- Holds a small display upright in the middle of a turning knob, and passes a press on it to a switch.
- Datum: the circuit board's front face on the knob's axis; forward positive, mm.
- Hollow encoder on the board: bore 15, 8.5 high.
- Switch inside it: body 6 x 6, solder tags to x ±4.5; button top 4.3 forward, 3.5 N, travel 0.25. It must not be overloaded.
- Board 1.6 thick, with slots 2 high centred 6.35 above and below the axis, 4.2 and 8 wide; the lower one's middle is 1.5 to the right, seen from the front, to pass the display's cable beside the leg.
- Display 18.5 x 18.1 x 2.8, corners rounded 1.5, with a flat cable that runs back through the board.
- Window Ø28.6 x 1.5, glued on, its face 30.2 forward.
- The turning ring leaves Ø29 in front of 23.1; behind that its bore narrows to Ø17.8.
- Pushed in from the front. 10,000 a year.

A cup for the display and a stem through the encoder do the whole job in one ABS moulding with 1.2 mm walls. The cup is 27.6 mm across, 0.5 mm back from the window's edge all round, so the gate on its side can't rub on the ring. The stem fits the 15 mm bore with about 0.1 mm a side, which guides the press.

A bar across the stem's end waits 0.15 mm in front of the switch. The switch bottoms after 0.4 mm; under a hard push the bar flexes 0.3 mm more before two feet, which stand 0.7 mm off the board, land and take the load. For that the bar is only 0.8 mm thick: held at both ends of a 12.4 mm span and pressed in its middle, it puts about 12 N on the switch and strains by 1.9%, where ABS yields at about 2.5%. At the walls' 1.2 mm, and with 0.4 mm to flex, it would put some 50 N on the switch and strain by 3.8%.

Two legs, 1.1 mm thick, snap through the board's slots. Their barbs point inward and catch 0.45 mm of board, and the slots leave 0.75 mm for the legs to spread. The legs also keep the display from turning with the knob. They taper in width at 3 degrees, so two fingers of the core can shut off on the barbs without a slide.

The model, in FreeCAD:

```python
"""Display carrier."""

import math
import FreeCAD as App
import Part
from FreeCAD import Vector

SHUT_OFF = 3  # lean of the faces on which a mould's halves shut
KNOB_FACE = 30.2
WINDOW_D = 28.6
WINDOW_T = 1.5
ENCODER_BORE = 15
TACT_H = 4.3
TACT_PLAY = 0.15
PRESS_STOP = 0.7
BAR_T = 0.8  # thinner than the walls, so that it flexes until the feet land
CUP_Z = 24.2
CUP_WALL = 1.2
CUP_D = WINDOW_D - 1  # the display's cup stands back behind the window, so that its gate clears the ring
LEG_Y, LEG_W, LEG_T, LEG_L = 5.5, 4, 1.1, 3.4  # snap legs of the display carrier
BOARD_T = 1.6


def tan(degrees):
    return math.tan(math.radians(degrees))


def polygon(points):
    """A closed wire through the points."""
    return Part.makePolygon(points + points[:1])


def turned(*corners):
    """A solid of revolution about z through (radius, z) corners."""
    profile = Part.Face(polygon([Vector(r, 0, z) for r, z in corners]))
    return profile.revolve(Vector(0, 0, 0), Vector(0, 0, 1), 360)


def rib(w, t, z0, z1, draft=0.5):
    """A rectangular rib, w by t at z0, that narrows toward z1."""
    less = 2 * abs(z1 - z0) * tan(draft)
    sections = []
    for x, y, z in ((w / 2, t / 2, z0), ((w - less) / 2, (t - less) / 2, z1)):
        sections.append(polygon([Vector(-x, -y, z), Vector(x, -y, z), Vector(x, y, z), Vector(-x, y, z)]))
    return Part.makeLoft(sections, True, True)


def leg_taper():
    """The width of the carrier's legs, which narrows toward their tips."""
    return rib(LEG_W + 0.5, WINDOW_D, TACT_H + TACT_PLAY + 1.6, -LEG_L, SHUT_OFF)


def make_display_carrier():
    """The display's cup; its stem passes through the encoder, presses the start switch and snaps through the board."""
    r, stem, top, bar = CUP_D / 2, ENCODER_BORE / 2 - 0.12, KNOB_FACE - WINDOW_T, TACT_H + TACT_PLAY
    leg_profile = [(LEG_Y + 0.07, bar + 1.6), (LEG_Y, -BOARD_T), (LEG_Y - 0.6, -BOARD_T), (LEG_Y - 0.6, -BOARD_T - 0.4), (LEG_Y + 0.2, -LEG_L),
                   (LEG_Y + LEG_T, -LEG_L), (LEG_Y + LEG_T + 0.09, bar + 1.6)]
    legs = []
    for side in (1, -1):
        face = Part.Face(polygon([Vector(-LEG_W, side * y, z) for y, z in leg_profile]))
        legs.append(face.extrude(Vector(2 * LEG_W, 0, 0)).common(leg_taper()))

    cup = turned((stem - CUP_WALL, bar), (stem, bar), (stem + 0.18, CUP_Z), (r - 0.05, CUP_Z), (r, top), (r - CUP_WALL, top),
                 (r - CUP_WALL - 0.05, CUP_Z + CUP_WALL), (stem - CUP_WALL + 0.19, CUP_Z + CUP_WALL))
    length = 2 * stem - CUP_WALL
    crossbar = Part.makeBox(length, 4, BAR_T, Vector(-length / 2, -2, bar))
    # feet that land on the board under a hard push
    feet = [rib(1.1, 3, bar, PRESS_STOP).translated(Vector(x, 0, 0)) for x in (-(stem - 0.7), stem - 0.7)]
    return cup.multiFuse([crossbar] + feet + legs).removeSplitter()


result = make_display_carrier()
Part.show(result)
```
